The seal between a brake piston and its bore also has to pull the piston back when the pedal is released.
- Bore: 38 mm, with a groove 43.6 mm in diameter and 4.2 mm wide. The groove's edge toward the disc has a 0.5 mm chamfer.
- Piston: 37.95 mm, smooth and plated. It moves up to 20 mm through the seal over the life of the pads.
- Fluid: DOT 4, up to 16 MPa, from the side away from the disc.
- Wanted clearance at the disc after release: 0.2 mm in all.
- Squeeze on the rubber: 10 to 30%.
- Temperature: -40 to 120 °C.
- Quantity: 200,000 a year.

DOT 4 fluid and the temperature range lead to EPDM, moulded and cured as a plain ring.

A round ring could roll in its groove. A rectangular section holds the piston along a band and leans over with it, into the chamfer. When pressure falls it straightens and draws the piston back.

The ring is 43.6 mm outside and 37.1 mm inside, so its wall is 3.25 mm. Between groove and piston there is 2.825 mm, which squeezes it by 13%: enough to seal at rest and to grip, with modest friction. It is 3 mm wide in a 4.2 mm groove. Rubber hardly compresses, and this leaves about a fifth of the groove free for it to deform and swell. The actual pull-back has to be measured.

The model, in CadQuery:

```python
"""Piston seal."""

import cadquery as cq

SEAL_GROOVE = (43.6, 88, 4.2)  # diameter, lower edge, width
PISTON_D = 37.95

outer = SEAL_GROOVE[0]
inner = PISTON_D - 0.85
start = 0
height = 3

result = (
    cq.Workplane("XY", origin=(0, 0, start))
    .circle(outer / 2)
    .circle(inner / 2)
    .extrude(height)
)
```
